A ring magnet on a small piston has to be kept in place without being squeezed hard. Design the piece that holds it, clamped between piston and rod. Datum: the end of the piston's hub, 11.8 mm across with a 0.3 mm chamfer. Round the hub lie the magnet and a rubber washer, both 16 mm across; the washer stands 0.3 mm above the hub until clamped. On the other side the rod's shoulder bears, 11.1 mm across at its face. Its 7.96 mm spigot, 4.7 long, passes through into a socket 4 mm deep and must not bottom. A soft stop, 17 mm across, leans on the same side with up to 220 N. The cylinder is 20 mm, air must pass the edge, and switches outside must sense the magnet. 20,000 a year.

A flat ring does the whole job: 19 mm outside, 8.4 mm bore, 1 mm thick. It is pierced and blanked in one stroke of a compound die and then tumbled.

Clamped metal to metal between hub and rod, it presses the washer down by exactly the 0.3 mm it stood proud, so the brittle magnet feels only the squeezed rubber and not the screw's full force. With 1 mm of plate the spigot enters 3.7 mm and clears the socket floor by 0.3.

The outside covers the 17 mm stop fully and leaves 0.5 mm all round for air. The stop's 220 N acts about 1.8 mm outside the hub's edge: 220 x 1.8 / (2π x 5.6) = 11 N mm per mm, or about 68 MPa in 1 mm. 304 stainless carries that, and it is nearly non-magnetic, so it does not draw the field away from the switches.

The part in CadQuery (millimetres):

```python
"""Magnet plate."""

import cadquery as cq

plate_d, plate_bore, plate_thickness = 19, 8.4, 1
d = plate_d
bore = plate_bore
height = plate_thickness

result = cq.Workplane("XY").circle(d / 2).circle(bore / 2).extrude(height)
```
